A spacecraft's aerial dish doubles as its radiator. Nitrogen at 1 bar, in vacuum, flows between the dish and a second wall on its hollow side. You design that second wall; two a year.

Datum: the dish's axis and vertex. The dish is 2 mm aluminium 5052. Its surface is flat, 8 mm high, out to a radius of 130 mm, and then rises as r²/2,100. In the middle a foot of 85 mm radius is screwed on, and must stay outside the gas; a welder needs 20 mm round it. The gas space may reach out to a radius of 600 mm.

Two gas ducts come through the dish at a radius of 480 mm, and their ends stand up to 12 mm proud. They lie 120 mm apart. A baffle on the dish between them, cut to follow your wall and end 0.3 mm short of it, sends the gas right round. Carry off 90 W at about 20 °C. The gas must not leak for months.

The gas pushes this wall in from its outer side, so it can buckle, and that sets the thickness. A straight cone, 6 mm thick, should hold more than twice the 1 bar by estimate, still to be tested. Buckling pressure falls with the 2.5th power of thickness, so 3 mm keeps less than a fifth of it.

The cone spans the dish's curve from 130 to 580 mm radius like a chord. That leaves up to 24 mm for the gas, and 17 mm at the ducts, without any spacers. About 1 m² radiates: painted white, roughly 380 W at 20 °C.

Inside, a flat rim lies on the dish and opens at 112 mm radius. The torch gets 27 mm beside the foot, and the screws stay out of the gas. Both seams are plain fillets.

Aluminium 5052 matches the dish for welding. Spinning gives a seamless cone from one simple mandrel. The price is 17 kg.

The part in CadQuery (millimetres):

```python
"""Radiator skin."""

import math
import cadquery as cq

EDGE_BREAK = 0.3


def sin(angle):
    return math.sin(math.radians(angle))


def cos(angle):
    return math.cos(math.radians(angle))


def slope(rise, run):
    return math.degrees(math.atan2(rise, run))


def skin(line, wall):
    """The stations of a spinning's outside."""
    wall = math.copysign(wall, line[-1][1] - line[0][1])
    ways = [slope(b[1] - a[1], b[0] - a[0]) for a, b in zip(line, line[1:])]
    return [(r + wall * sin((a + b) / 2) / cos((a - b) / 2), z - wall * cos((a + b) / 2) / cos((a - b) / 2)) for (r, z), a, b in zip(line, [ways[0], *ways], [*ways, ways[-1]])]


FOCUS = 525
HUB_R = 130
RADIATOR_R = 580


def paraboloid(r):
    return r**2 / (4 * FOCUS)


RADIATOR_T = 6
RADIATOR_IN = 112  # the inner seam lies open to the torch, and leaves the hub's screws outside the gas
RADIATOR = [(RADIATOR_IN, paraboloid(HUB_R) + RADIATOR_T), (HUB_R - 2, paraboloid(HUB_R) + RADIATOR_T), (RADIATOR_R - 1.5, paraboloid(RADIATOR_R) + RADIATOR_T)]  # the mandrel's (r, z) stations from the clamped face outward


def dressed_rim(line, wall):
    """The stations of a spinning's rim with its edges broken, from the mandrel's side to the outside."""
    (before, inner), (after, outer) = line[-2:], skin(line, wall)[-2:]
    return [tuple(p + (q - p) * EDGE_BREAK / math.dist(a, b) for p, q in zip(a, b)) for a, b in ((inner, before), (inner, outer), (outer, inner), (outer, after))]


outline = [*RADIATOR[:-1], *dressed_rim(RADIATOR, RADIATOR_T), *reversed(skin(RADIATOR, RADIATOR_T)[:-1])]

result = cq.Workplane("XZ").polyline(outline).close().revolve(360, (0, 0, 0), (0, 1, 0))
```
